Two blocks a year are needed, one per vehicle, to close the top quarter of a 450 mm round, flooded hull between two frames and to lift at least 3.5 kg in seawater at 3,000 m. With the aft frame's front face as datum, the forward frame is 323.6 mm ahead; the side blocks meet this one on planes at 45° through the hull's axis, and it lies on bars 130 mm above that axis with M6 threads 71 and 252 mm ahead, 88 mm each side of the middle. A lifting lug 28 mm wide stands 7.65 mm out of the aft frame and up through the skin, with M8 bolt heads 5.3 mm further out at 174 and 198 mm above the axis, and a lifting rail passes overhead at 232 mm.

The block is syntactic foam, since ordinary foam would crush at 30 MPa. Its 7.2 litres at 0.42 kg/l lift about 4.4 kg. It is milled from the inside first, then outside, and painted.

The skin follows the 225 mm hull radius, which leaves 7 mm under the rail. The ends and the 45° faces stand 0.5 mm back from frame and seam, so that the hull floods and drains.

At the aft end a notch 36 mm wide goes right through the skin and clears the lug by 4 mm at its faces, and by 1.5 mm at its square corners, since the notch's own corners are rounded to 10 mm. The bolt heads reach further forward, so a pocket under the skin runs 23 mm in. It stops at 209 mm, above the heads, and leaves 16 mm of foam over the pocket. Only the front 1.3 mm of the heads lies under that foam; the rest is under the open notch.

The screws sit in 19 mm counterbores with 36 mm of foam beneath. Their 10.5 mm holes take steel sleeves, so the screws don't crush the foam.

The model, in build123d:

```python
"""Mid deck.

X runs aft from the block's front face, which is 323.15 mm ahead of the aft frame; Z runs up from the hull's axis.
The stations of frames and screws below are measured aft from the tip of the hull's nose.
"""

import math
from build123d import *

HULL_R = 225
NOSE_R = 200  # the nose is part of a sphere, and a longer arc leads to the parallel body
BOW_END = 370
TAPER_START, TAPER_R, TAPER_ANGLE = 1900, 2750, 9
KNUCKLE_R, CONE_ANGLE, TIP_R = 1000, 18.5, 36
BULGE_DROP = 36
SEAM = 0.5  # each side of a joint between blocks: the sea floods through, and the air leaves
PLATE = 6.35
THICK_PLATE = 12.7
JOINT = 925  # the bow section unbolts here and is drawn off on the skid's carriage
MID_FRAME = (1289, 1289 + PLATE)
AFT_LIFT = (1619, 1619 + THICK_PLATE)
CORE = 130  # half width of the square over the four stringers
JOINT_BOLTS_Y = (-50, 50)
SILL_Z = 104
MID_BAY = (MID_FRAME[1] + SEAM, AFT_LIFT[0] - SEAM)
SCREW_Y = 88  # two rows of screws in each block
MID_SCREWS = (1367, 1548)
BLOCK_SEAT = 166
BLOCK_BORE = 19
FOAM_HOLE = 10.5
RELIEF_L, RELIEF_W, RELIEF_H = 28, 40, 38  # in a block's end, over a bolt's head
LUG_NOTCH, LUG_RELIEF_L, LUG_RELIEF_Z = 36, 60, 209  # in the deck round a rail lug, and under the skin round its bolts
POCKET_R = 10
UP = (Align.CENTER, Align.CENTER, Align.MIN)


def sin(degrees):
    return math.sin(math.radians(degrees))


def cos(degrees):
    return math.cos(math.radians(degrees))


def span(pair):
    return pair[1] - pair[0]


def middle(pair):
    return (pair[0] + pair[1]) / 2


BOW_R = ((BOW_END - NOSE_R) ** 2 + HULL_R ** 2 - NOSE_R ** 2) / (2 * (HULL_R - NOSE_R))
NOSE_END = NOSE_R - NOSE_R * (BOW_END - NOSE_R) / (BOW_R - NOSE_R)
TAPER_END = TAPER_START + TAPER_R * sin(TAPER_ANGLE)
KNUCKLE = (TAPER_END - KNUCKLE_R * sin(TAPER_ANGLE), HULL_R - TAPER_R + (TAPER_R - KNUCKLE_R) * cos(TAPER_ANGLE))
CONE_START = (KNUCKLE[0] + KNUCKLE_R * sin(CONE_ANGLE), KNUCKLE[1] + KNUCKLE_R * cos(CONE_ANGLE))
CONE_END = CONE_START[0] + (CONE_START[1] - TIP_R * cos(CONE_ANGLE)) * cos(CONE_ANGLE) / sin(CONE_ANGLE)
TIP_CENTRE = CONE_END - TIP_R * sin(CONE_ANGLE)
HULL_END = TIP_CENTRE + TIP_R
MERIDIAN = [(NOSE_END, (NOSE_R, 0, NOSE_R)), (BOW_END, (BOW_END, HULL_R - BOW_R, BOW_R)), (TAPER_START, None),
            (TAPER_END, (TAPER_START, HULL_R - TAPER_R, TAPER_R)), (CONE_START[0], (*KNUCKLE, KNUCKLE_R)),
            (CONE_END, None), (HULL_END, (TIP_CENTRE, 0, TIP_R))]


def hull_r(x):
    """The hull's radius at station x."""
    arc = next((arc for end, arc in MERIDIAN if x <= end), MERIDIAN[-1][1])
    if arc:
        return arc[1] + math.sqrt(max(arc[2] ** 2 - (x - arc[0]) ** 2, 0))
    return HULL_R if x <= TAPER_START else CONE_START[1] - (x - CONE_START[0]) * sin(CONE_ANGLE) / cos(CONE_ANGLE)


def hull_section(bay):
    """Half the hull's outline over a bay, measured from the bay's front."""
    stations = [bay[0], *(end for end, _ in MERIDIAN if bay[0] + 0.01 < end < bay[1] - 0.01), bay[1]]
    with BuildSketch(mode=Mode.PRIVATE) as section:
        with BuildLine():
            for a, b in zip(stations, stations[1:]):
                points = [(x - bay[0], round(hull_r(x), 9)) for x in (a + (b - a) * k / 8 for k in range(9))]
                if b == BOW_END:
                    Spline(*points)
                elif next(arc for end, arc in MERIDIAN if (a + b) / 2 <= end):
                    ThreePointArc(*points[::4])
                else:
                    Line(*points[::8])
            Line((0, 0), (span(bay), 0))
            for x in bay:
                if hull_r(x) > 0.01:
                    Line((x - bay[0], 0), (x - bay[0], round(hull_r(x), 9)))
        make_face()
    return section.sketch


def bore(x, y, z, d, height):
    """Cuts a flat-bottomed round hole upward from z."""
    with Locations((x, y, z)):
        Cylinder(d / 2, height, align=UP, mode=Mode.SUBTRACT)


def pocket(xs, ys, zs, corner):
    """Cuts a milled pocket with round upright corners."""
    with BuildSketch(Plane.XY.offset(zs[0]), mode=Mode.PRIVATE) as outline:
        with Locations((middle(xs), middle(ys))):
            RectangleRounded(span(xs), span(ys), corner)
    extrude(outline.sketch, span(zs), mode=Mode.SUBTRACT)


def shape(points):
    """A flat outline through the points."""
    face = Face(Wire.make_polygon([(x, y, 0) for x, y in points]))
    return face if face.normal_at().Z > 0 else Face(Wire.make_polygon([(x, y, 0) for x, y in points[::-1]]))


def wedge(length):
    """The room of one of a bay's four blocks: over the core, between two seams at 45 degrees."""
    gap, far = SEAM / cos(45), HULL_R + BULGE_DROP + 20
    outline = shape([(gap - CORE, CORE), (CORE - gap, CORE), (far - gap, far), (gap - far, far)])
    return Solid.extrude(Plane.YZ * outline, (length, 0, 0))


def both_rows(stations):
    return [(x, y) for x in stations for y in (-SCREW_Y, SCREW_Y)]


def screw_seats(bay, screws, seat=BLOCK_SEAT, d=BLOCK_BORE, hole=FOAM_HOLE):
    for x, y in screws:
        bore(x - bay[0], y, SILL_Z, hole, HULL_R)
        bore(x - bay[0], y, seat, d, HULL_R)


def end_relief(x, length=RELIEF_L, y=0):
    pocket((x - length, x + length), (y - RELIEF_W / 2, y + RELIEF_W / 2), (CORE, CORE + RELIEF_H), POCKET_R)


def bolt_reliefs(bay, station):
    """Room at one end of a block: for the bolts of the bow's joint, or for the bolt of a strap."""
    for y in JOINT_BOLTS_Y if abs(station - JOINT) < RELIEF_L else (0,):
        end_relief(station - bay[0], y=y)


def lug_relief(bay, frame):
    """Room at one end of a deck block: a notch for a rail lug's cheek, and a pocket under the skin for its bolts."""
    x = middle(frame) - bay[0]
    for length, top in ((LUG_NOTCH, HULL_R + 1), (LUG_RELIEF_L, LUG_RELIEF_Z)):
        pocket((x - length / 2, x + length / 2), (-LUG_NOTCH / 2, LUG_NOTCH / 2), (CORE, top), POCKET_R)


def plain_block(bay, screws, reliefs=()):
    with BuildPart() as block:
        revolve(hull_section(bay), Axis.X)
        add(wedge(span(bay)), mode=Mode.INTERSECT)
        screw_seats(bay, screws)
        for x in reliefs:
            bolt_reliefs(bay, x)
    return block.part


bay = MID_BAY
screws = MID_SCREWS
frame = AFT_LIFT
reliefs = ()

with BuildPart() as block:
    add(plain_block(bay, both_rows(screws), reliefs))
    lug_relief(bay, frame)

result = block.part
```
